This housing carries a robot's turning forearm at the elbow. Distances run back from its front face, on the roll axis.
- Two 12 × 21 × 5 mm bearings, at 0 to 5 and 30 to 35 mm. A push on the hand loads them with 490 N and 440 N. The rear one goes in last, from behind, with an 18 mm washer and a circlip.
- A motor flange seats at 41.5 mm: pilot 28.94 mm, 1.5 mm long, four M3 screws on a 27 mm square.
- Side cheeks 35 mm apart, each with two M4 screws at 26 mm, 13 mm above and below the axis.
- A 3 mm pin on the forearm, at 14 mm radius, reaches 2.5 mm past the front face. Stop it about 4° beyond ±90°, centred toward one cheek, against 3.2 Nm.
- An M5 × 0.5 sensor at 17.5 mm looks at the shaft from above, parallel to the cheeks.
- Hoses sweep round the front 10 mm, outside 18 mm radius.
- 20 a year.

Bearing seats, motor pilot and cheek faces must agree in one piece, so I mill it from a 6061-T6 block, 35 mm square and 41.5 mm long.

Each bearing has a 21.01 mm seat, bored from its own end. A 19 mm bore between them leaves 1 mm shoulders, which touch only the outer rings. Behind the rear seat, a 29 mm pocket gives room to fit the washer and circlip, and its mouth centres the motor flange.

The roll stop is a groove in the front face, 3.4 mm wide and 3 mm deep, round a 14 mm radius. With the pin's play it ends the travel at ±94°. At 3.2 Nm the pin pushes with 3.2 / 0.014 = 229 N. The groove leaves 1.8 mm of metal to the bearing seat and 1.5 mm to the outside.

The front 12 mm is milled to a round nose of 34.5 mm, so the hoses pass no corners. Tapped holes take the cheeks, flange and sensor.

CAD program (build123d, mm):

```python
"""Roll housing, stood on its rear end: the front face is at z = 0, distances back from it run to -z, and the sensor's side, above in the robot, is +y."""

import math
from build123d import *

M3 = 3
M4 = 4
M5 = 5
DOWEL_D = 3
LEAD_IN = 0.3
ROLL_NEUTRAL = 90
ROLL_TRAVEL, ROLL_OVERRUN = 90, 4  # each way, to palm up and palm down, and the way left from there to the stop


def polar(r, angle, about=(0, 0)):
    return about[0] + r * math.cos(math.radians(angle)), about[1] + r * math.sin(math.radians(angle))


ROLL_BEARING, BEARING_SPAN = (12, 21, 5), 35  # 6801ZZ; with 50 N on the palm the front one carries half its static rating
ROLL_BORE = 21.01
HOUSING_W, HOUSING_H, HOUSING_L, HOUSING_R, HOUSING_NOSE, SHOULDER_D, POCKET_D = 35, 35, 41.5, 4, (34.5, 12), 19, 29
ROLL_STOP = 14
STOP_GROOVE = (3.4, 3)
FLANGE_SCREWS = (27, 27)
TAP_DEPTH = 8
HOME_AT = -BEARING_SPAN / 2
CHEEK_SCREW_AT = 26
CHEEK_SCREW_Z = 13
DOWN = (Align.CENTER, Align.CENTER, Align.MAX)


def bore(at, way, d, depth):
    """The room of a drilled hole."""
    return Solid.make_cylinder(d / 2, depth, Plane(origin=at, z_dir=way))


def radial(r, angle, z):
    """Mouth and direction of a hole drilled toward the z axis."""
    return (*polar(r, angle), z), (*polar(-1, angle), 0)


def stop_groove():
    """Start, middle and end of the groove in which the roll's stop pin runs."""
    reach = ROLL_TRAVEL + ROLL_OVERRUN - math.degrees((STOP_GROOVE[0] - DOWEL_D) / 2 / ROLL_STOP)
    return [polar(ROLL_STOP, 90 + ROLL_NEUTRAL + a) for a in (-reach, 0, reach)]


def corners(width, height):
    return [(x * width / 2, y * height / 2) for x, y in ((1, 1), (-1, 1), (-1, -1), (1, -1))]


seat, width = ROLL_BORE, ROLL_BEARING[2]
with BuildPart() as housing:
    with BuildSketch(Plane.XY.offset(-HOUSING_L)):
        RectangleRounded(HOUSING_W, HOUSING_H, HOUSING_R)
    extrude(amount=HOUSING_L - HOUSING_NOSE[1])
    Cylinder(HOUSING_NOSE[0] / 2, HOUSING_NOSE[1], align=DOWN)  # round where the tubes sweep past
    Cylinder(SHOULDER_D / 2, HOUSING_L, align=DOWN, mode=Mode.SUBTRACT)
    for d, mouth, way, depth in ((seat, 0, -1, width), (POCKET_D, -HOUSING_L, 1, HOUSING_L - BEARING_SPAN), (seat, -BEARING_SPAN, 1, width)):
        add(bore((0, 0, mouth), (0, 0, way), d, depth), mode=Mode.SUBTRACT)
        chamfer([e for e in housing.edges().filter_by(GeomType.CIRCLE) if abs(e.radius - d / 2) + abs(e.arc_center.Z - mouth) < 0.01], LEAD_IN)
    with BuildSketch():
        SlotArc(Edge.make_three_point_arc(*stop_groove()), STOP_GROOVE[0])
    extrude(amount=-STOP_GROOVE[1], mode=Mode.SUBTRACT)
    for x, y in corners(*FLANGE_SCREWS):
        add(bore((x, y, -HOUSING_L), (0, 0, 1), M3, TAP_DEPTH), mode=Mode.SUBTRACT)
    for x, y in corners(HOUSING_W, 2 * CHEEK_SCREW_Z):
        add(bore((x, y, -CHEEK_SCREW_AT), (-x, 0, 0), M4, TAP_DEPTH + 2), mode=Mode.SUBTRACT)
    add(bore(*radial(HOUSING_H / 2, 90, HOME_AT), M5, HOUSING_H / 2), mode=Mode.SUBTRACT)

result = housing.part
```
